Behind a toy robot's round eye, a camera reads picture cards by the light of eight lamps. This piece carries camera, lamp board and eye as one unit, and must keep stray lamp light out of the lens.

Datum: the eye's axis, with depth measured forward from the body's axis.

- Dome bosses for 3 mm screws point down. They end 5.5 mm above the eye's axis, 28 mm to each side, at depth 19.
- The lamp board is 0.8 mm thick, with its back at depth 29.8 and a hole of 32.2 mm. Screws of 2.2 mm pass through it, 24.5 mm to each side, into the eye's ring.
- The window's inside is 32.2 mm across at its narrowest. Its front lies 1.3 mm under the head's surface: a ball of 49 mm radius, centred 5.5 mm below the eye's axis, which passes 3.8 mm below that axis into a cone round the body's upright axis, widening downward at 2 degrees a side.
- The camera board's front is at depth 24.5, with holes 9.5 mm to each side. Its lens barrel is 7 mm across and ends at depth 32.

Expect table-height falls. Annual need: 50,000.

Light could reach the lens through the window or by reflection from bright plastic. A hood in black ABS blocks the straight paths. Some light can still pass the hood's end, within the window's own thickness or through the gap behind it; pictures taken with the lamps lit must show whether the cards read well in spite of it. The hood passes through the lamp board's hole and ends about 0.3 mm behind the window, following its curve.

Inside the hood a funnel widens from a 7.2 mm hole round the lens to about 29 mm, so the wall stays out of a wide view. The back of the funnel is cored, to keep the section thin.

A 1.4 mm plate carries the lamp board. Its two 2.5 mm holes let the ring's screws clamp plate, board and ring together from behind. Two posts with pilot holes set the camera at its depth.

The unit goes into a closed dome, so the plate ends in two forks with slots open at the back. They slide forward under the bosses, and the screws go in from below. The moulding needs no side core.

The forks carry the unit in a fall, and ABS cracks first in sharp inside corners. So each fork meets the plate in a round of 0.8 mm, half the fork's wall, on all four sides. The plate reaches about 1 mm past the forks to make room for it.

The model, in CadQuery:

```python
"""Camera holder."""

import math
import cadquery as cq

THIN = 1.6  # webs and inner parts
THIN_ROOT_R = THIN / 2  # inside corners where the forks stand on the plate
FINE_DRAFT = 0.75  # bosses and bores
PLAY = 0.1  # a side, between pieces that slip together
BIG = 3
SMALL_PILOT, SMALL_CLEAR, SMALL_BOSS = 1.7, 2.5, 4.5
HEIGHT, HEAD_R, HEAD_LEAN = 154, 49, 2  # a ball on a cone
SEAM_Z, SEAM_GAP = 74.5, 0.1
EYE_Z = 110.5
EYE_PLATE = 28.4
EYE_PLATE_T = 1.4
LAMP_BOARD_T = 0.8
EYE_SCREW_X = 24.5
HOOD_D, HOOD_FRONT, LENS_D = 32, 41.5, 7
CAMERA_SEAT = 24.5
CAMERA_SCREW_X = 9.5
POSTS, POST_Z = [(-28, -19), (28, -19), (-22, 22), (22, 22)], 114.4  # x and y of the dome's bosses, of which the first two are this holder's, and the height above the table at which the screws' heads seat


def lean(height, draft=FINE_DRAFT):
    return abs(height) * math.tan(math.radians(draft))


LAMP_FACE = EYE_PLATE + EYE_PLATE_T + LAMP_BOARD_T


def taper(d, root, tip):
    """A round post or hole along z, d across at its tip and wider at its root."""
    return cq.Solid.makeCone(
        d / 2 + lean(tip - root), d / 2, abs(tip - root),
        cq.Vector(0, 0, root), cq.Vector(0, 0, tip - root),
    )


def turned(*points):
    """A solid of revolution about z through (radius, height) points."""
    return cq.Workplane("XZ").polyline(points).close().revolve(360, (0, 0, 0), (0, 1, 0))


def head_radius(z, inset=0):
    return (HEAD_R - inset) / math.cos(math.radians(HEAD_LEAN)) + lean(HEIGHT - HEAD_R - z, HEAD_LEAN)


def head(inset=0, foot=SEAM_Z + SEAM_GAP):
    """The head's body that lies inset inside the outer one, upright along y as the eye sees it."""
    r, centre = HEAD_R - inset, HEIGHT - HEAD_R - EYE_Z

    def crown(angle):
        a = math.radians(angle)
        return r * math.cos(a), centre + r * math.sin(a)

    return (
        cq.Workplane("XY")
        .moveTo(0, foot - EYE_Z)
        .lineTo(head_radius(foot, inset), foot - EYE_Z)
        .lineTo(*crown(HEAD_LEAN))
        .threePointArc(crown(45 + HEAD_LEAN / 2), (0, centre + r))
        .close()
        .revolve(360, (0, 0, 0), (0, 1, 0))
    )


def holder_plate(post, d, back, thick):
    """A holder's plate with its two forks, which are screwed to the dome's bosses."""
    x, depth = map(abs, post)
    height = POST_Z + THIN / 2 - EYE_Z
    wings = (
        cq.Workplane("XY", origin=(0, height - 3, back))
        .rect(2 * x + 9, 13)  # with room for the rounds at the forks' outer ends
        .extrude(thick)
        .edges("|Z")
        .fillet(2)
    )
    fork = (
        cq.Workplane("XY")
        .rect(6.9, THIN + 2 * lean(back - depth))
        .extrude(back - (depth - 3), taper=FINE_DRAFT)
        .rotate((0, 0, 0), (1, 0, 0), 180)
    )
    slots = (
        cq.Workplane("XZ")
        .pushPoints([(-x, depth - 3), (x, depth - 3)])
        .slot2D(6 + BIG + 2 * PLAY, BIG + 2 * PLAY, 90)
        .extrude(10, both=True)
    )
    return (
        cq.Workplane("XY", origin=(0, 0, back))
        .circle(d / 2)
        .extrude(thick)
        .union(wings)
        .union(fork.translate((-x, height, back)))
        .union(fork.translate((x, height, back)))
        .edges(cq.selectors.BoxSelector(
            (-x - 5, height - THIN, back - 0.01), (x + 5, height + THIN, back + 0.01)
        ))
        .fillet(THIN_ROOT_R)  # all round each fork's root, which bears the unit in a fall
        .cut(slots)
    )


face, throat = EYE_PLATE + EYE_PLATE_T, LAMP_FACE + 0.5
camera_screws = cq.Workplane("XY").pushPoints([(-CAMERA_SCREW_X, 0), (CAMERA_SCREW_X, 0)])

holder = (
    cq.Workplane(obj=taper(HOOD_D - 0.4, face, HEAD_R))  # the hood that keeps the lamps out of the lens
    .intersect(head(THIN))
    .union(holder_plate(POSTS[0], HOOD_D + 5, EYE_PLATE, EYE_PLATE_T))
    .cut(turned(
        (0, EYE_PLATE),
        (HOOD_D / 2 - 1.4, EYE_PLATE),
        (HOOD_D / 2 - 1.6, HOOD_FRONT - 3),
        (HOOD_D / 2 - 2.6, HOOD_FRONT - 3),
        (LENS_D / 2 + 1.4, throat - 1),
        (0, throat - 1),
    ))
    .union(camera_screws.eachpoint(taper(SMALL_BOSS, HOOD_FRONT - 2, CAMERA_SEAT)))
    .cut(camera_screws.eachpoint(taper(SMALL_PILOT, CAMERA_SEAT, CAMERA_SEAT + 8)))
    .cut(turned(
        (0, EYE_PLATE),
        (LENS_D / 2 + PLAY, EYE_PLATE),
        (LENS_D / 2 + PLAY, throat + 0.3),
        (HOOD_D / 2 - 1.3, HOOD_FRONT),
        (HOOD_D / 2 - 1.2, HEAD_R),
        (0, HEAD_R),
    ))  # the black funnel behind the window
    .copyWorkplane(cq.Workplane("XY", origin=(0, 0, face)))
    .pushPoints([(-EYE_SCREW_X, 0), (EYE_SCREW_X, 0)])
    .hole(SMALL_CLEAR, EYE_PLATE_T)
)

result = holder
```
